This is the cabinet wall that frames the door. Measure back from the front face and up from the deck.

The wall is 756 mm long. Its front is 753 mm high, then the top slopes up at 25° to 945 mm and runs level to the rear. The front, slope and roof sheet is 310 mm wide on a cabinet 350 mm wide, so this wall has to reach round to its edge. The door leaf sits flush. It spans 24 to 660 mm back and 38 to 909 mm up, with its upper front corner cut parallel to the slope, and needs at least 3 mm all round. It weighs 10 kg. Its two hinges take M5 screws 684 mm back, at 456, 492, 781 and 817 mm up. Three M6 deck screws stand 22 mm in from the outer face, at 95, 375 and 655 mm. A catch 8 mm wide goes 8 to 16 mm back. Inside, a partition across the cabinet is spot-welded to the wall over nearly its full height, by a 20 mm flange 718 to 738 mm back. The next panel follows flush behind the rear edge, on a 5 mm strip that is welded inside the wall's last 14 mm. 200 a year.

With the door cut out, little more than a frame is left, so its edges must stiffen it. One blank of 2 mm DC01 is laser cut and folded on four edges. The front, slope and top lips are 20 mm and meet the roof sheet's edge for a flush butt weld. The bottom lip is 32 mm, which leaves 10 mm beyond the deck screws for their washers. The rear edge stays flat, as the next panel follows it flush; the partition and the strip stiffen it.

The opening is 644 × 879 mm, 4 mm clear of the leaf all round. In front of it 20 mm of wall remains. The bend takes 6 mm of that, and the other 14 mm is flat, enough for the catch.

The door hangs on the 92 mm wide rear post. Its 10 kg, acting about 0.31 m out, pulls the upper hinge with 10 × 9.81 × 0.31 / 0.325 = 94 N. With the door open, a flat post held only at its ends would have to bear up to 15 N m, or 250 MPa, and DC01 may yield from 140 MPa. So the post relies on the partition, whose flange is welded on 34 mm behind the hinge screws. A thread in 2 mm sheet would have only two and a half turns, so four 6.4 mm holes take self-clinching M5 nuts.

CAD program (FreeCAD, mm):

```python
"""Door side, seen from inside the cabinet: x runs back from a line 555 mm behind the front face, y up from the deck, z inward from the outer face."""

import math
import FreeCAD as App
import Part
from FreeCAD import Vector

SHEET = 2
BEND = 4
LIP = 20
SOLE = 32
CORNER_GAP = 0.4
FRONT = 555
HEIGHT = 945
BROW = 753
SLOPE = 25
CREST = FRONT - (HEIGHT - BROW) / math.tan(math.radians(SLOPE))
PANEL_FRONT = -201
SOLE_IN = 22
SOLE_SCREWS = (-100, 180, 460)
DOOR_REAR, DOOR_FRONT, DOOR_SILL, DOOR_HEAD, DOOR_CUT, DOOR_GAP = -109, 535, 34, 913, 159, 4
HINGE_Z = (474, 799)
HINGE_HOLES = (22, 36)
CLINCH_HOLE = 6.4
UP = Vector(0, 0, 1)


def raise_up(points, way):
    points = [Vector(*p) for p in points]
    return Part.Face(Part.makePolygon(points + points[:1])).extrude(way)


def inset(outline, by):
    """Moves each edge of an anticlockwise outline inward by its own amount."""
    points, out = [Vector(*p) for p in outline], []
    for k, p in enumerate(points):
        u, v = (p - points[k - 1]).normalize(), (points[(k + 1) % len(points)] - p).normalize()
        out.append(p + (v * by[k - 1] - u * by[k]) * (1 / u.cross(v).z))
    return out


def fold(outline, legs):
    """A sheet on z = 0 with an upright flange on each edge that has a leg; outline and legs are outside sizes."""
    outer = BEND + SHEET
    flat = inset(outline, [outer if leg else 0 for leg in legs])
    ways = [(flat[(k + 1) % len(flat)] - p).normalize() for k, p in enumerate(flat)]
    sheet = raise_up(flat, UP * SHEET)
    flanges = []
    for k, leg in enumerate(legs):
        if leg:
            after = (k + 1) % len(flat)
            length = (flat[after] - flat[k]).Length
            outward = Vector(ways[k].y, -ways[k].x, 0)

            def at(out, z):
                return flat[k] + outward * out + UP * z

            c = math.sqrt(0.5)
            bend = Part.Wire([
                Part.LineSegment(at(0, 0), at(0, SHEET)).toShape(),
                Part.Arc(at(0, SHEET), at(BEND * c, outer - BEND * c), at(BEND, outer)).toShape(),
                Part.LineSegment(at(BEND, outer), at(outer, outer)).toShape(),
                Part.Arc(at(outer, outer), at(outer * c, outer - outer * c), at(0, 0)).toShape(),
            ])
            flanges.append(Part.Face(bend).extrude(ways[k] * length))

            start, end = (BEND * math.tan(ways[k].getAngle(ways[n]) / 2) - CORNER_GAP if legs[n] else 0 for n in (k - 1, after))
            upright = [at(BEND, outer), at(BEND, leg), at(outer, leg), at(outer, outer)]
            flanges.append(raise_up([p - ways[k] * start for p in upright], ways[k] * (length + start + end)))
    return sheet.multiFuse(flanges).removeSplitter()


def console_outline():
    return [(PANEL_FRONT, 0), (FRONT, 0), (FRONT, BROW), (CREST, HEIGHT), (PANEL_FRONT, HEIGHT)]


def door_outline():
    eave = DOOR_HEAD - (DOOR_FRONT - DOOR_CUT) * math.tan(math.radians(SLOPE))
    return [(DOOR_REAR, DOOR_SILL), (DOOR_FRONT, DOOR_SILL), (DOOR_FRONT, eave), (DOOR_CUT, DOOR_HEAD), (DOOR_REAR, DOOR_HEAD)]


NEAR_LEGS = (LIP, LIP, LIP, SOLE, 0)


def flipped(points):
    """A side's outline as it is seen from inside the cabinet."""
    return [(-x, y, 0) for x, y in points[::-1]]


HINGE_X = DOOR_REAR + DOOR_GAP / 2


def hinge_holes(side):
    return [(HINGE_X + side * HINGE_HOLES[0], z + k * HINGE_HOLES[1] / 2) for z in HINGE_Z for k in (-1, 1)]


def sole_holes(way):
    return [Part.makeCylinder(8 / 2, SHEET, Vector(way * x, 0, SOLE_IN), Vector(0, 1, 0)) for x in SOLE_SCREWS]


part = fold(flipped(console_outline()), NEAR_LEGS)
part = part.cut(raise_up(flipped(door_outline()), UP * SHEET))
holes = [Part.makeCylinder(CLINCH_HOLE / 2, SHEET, Vector(*p), UP) for p in flipped(hinge_holes(-1))] + sole_holes(-1)
part = part.cut(Part.makeCompound(holes))

result = part.removeSplitter()
Part.show(result)
```
